- Joins a robot's arm tube to the two side cheeks of its root, and carries the motor whose shaft runs down the tube.
- Datum: the arm's axis and the motor's mounting face.
- Motor: 22 mm pilot, 2 mm high; two M5 screws 24 mm above and below the axis, to be undone from the tube's side. A 20 mm coupling turns on the axis.
- Arm: a 32 mm tube that stands 3 mm proud of its 64 mm square flange. Flange screws are M5 on a 49 mm square; 9.5 mm holes in it give access to the motor's screws.
- Cheeks: inner faces 66 mm apart. Each has two M6 screws 19 mm apart and two 4 mm dowels 36 mm apart, all 9 mm ahead of the motor's face.
- Load: 50 N m of bending in the cheeks' plane.
- Two a year, in a hosed dairy.

Motor and tube must share one axis, or the shaft between them runs bent. So one block of 6061 holds both seats, bored in one set-up: a 22 mm bore right through, which centres the motor and clears the coupling by 1 mm, and a 32.25 mm socket, 3.5 mm deep, for the tube.

The block is 66 mm square, to fill the gap between the cheeks, and 18 mm thick. That puts the side holes at mid-thickness. It also lets the motor's screw heads sink 8 mm, below the flange, with 10 mm of metal left under them.

Bending tries to rotate each cheek on the block. Its 25 N m on dowels 36 mm apart gives 694 N on each dowel, or 25 MPa on 7 mm of engaged length. The M6 screws, threaded 13 mm deep, only clamp. The flange's 50 N m puts about 510 N on each of its M5 screws, which have threads right through.

The part in CadQuery (millimetres):

```python
"""Bulkhead. z runs along the arm, x down."""

import cadquery as cq

SIDES = (-1, 1)  # the two sides of the middle
PITCH = {3: 0.5, 4: 0.7, 5: 0.8, 6: 1, 8: 1.25, 10: 1.5, 12: 1.75}
CLEAR = {3: 3.4, 4: 4.5, 5: 5.5, 6: 6.6, 8: 9, 10: 11}
BREAK = 0.5  # lead-in chamfer
GIMBAL_GAP = 66
DOWEL = 4
DOWEL_DEPTH = 9
BULKHEAD_T = 18
CHEEK_SCREWS = 19
CHEEK_DOWELS = 36
CHEEK_TAP = 13
MOTOR_PILOT = 22
MOTOR_SCREWS = 48
ARM_D = 32
SPIGOT = 3
SOCKET_PLAY = 0.25  # takes drawn tube to EN ISO 1127 D4
FLANGE_SCREWS = 49


def tapped(points, d, depth, pitch=None):
    """A blind thread, drilled three pitches deeper."""
    pitch = pitch or PITCH[d]
    return points.cboreHole(round(d - pitch, 1), d, depth, depth + 3 * pitch)


def seat(plane, d, depth):
    """A bore with a lead-in."""
    return plane.hole(d, depth).faces(">Z").edges("%CIRCLE").chamfer(BREAK)


def corners(x, y):
    return [(i * x / 2, j * y / 2) for i in SIDES for j in SIDES]


CHEEK_HOLES, CHEEK_PINS = ([(s * apart / 2, 0) for s in SIDES] for apart in (CHEEK_SCREWS, CHEEK_DOWELS))
MOTOR_HOLES = [(s * MOTOR_SCREWS / 2, 0) for s in SIDES]
MOTOR_SCREW_BORE, MOTOR_SCREW_SINK = 10, 8

bulkhead = (
    cq.Workplane("XY")
    .box(GIMBAL_GAP, GIMBAL_GAP, BULKHEAD_T, centered=(True, True, False))
    .faces(">Z")
    .workplane(origin=(0, 0, 0))
    .hole(MOTOR_PILOT)
)
bulkhead = seat(bulkhead.faces(">Z").workplane(origin=(0, 0, 0)), ARM_D + SOCKET_PLAY, SPIGOT + 0.5)
bulkhead = (
    bulkhead.faces(">Z")
    .workplane(origin=(0, 0, 0))
    .pushPoints(corners(FLANGE_SCREWS, FLANGE_SCREWS))
    .hole(5)  # M5
    .faces(">Z")
    .workplane(origin=(0, 0, 0))
    .pushPoints(MOTOR_HOLES)
    .cboreHole(CLEAR[5], MOTOR_SCREW_BORE, MOTOR_SCREW_SINK)
)
for side in ("<Y", ">Y"):
    cheek = bulkhead.faces(side).workplane(origin=(0, 0, BULKHEAD_T / 2))
    bulkhead = tapped(cheek.pushPoints(CHEEK_HOLES), 6, CHEEK_TAP)
    cheek = bulkhead.faces(side).workplane(origin=(0, 0, BULKHEAD_T / 2))
    bulkhead = cheek.pushPoints(CHEEK_PINS).hole(DOWEL, DOWEL_DEPTH)

result = bulkhead
```
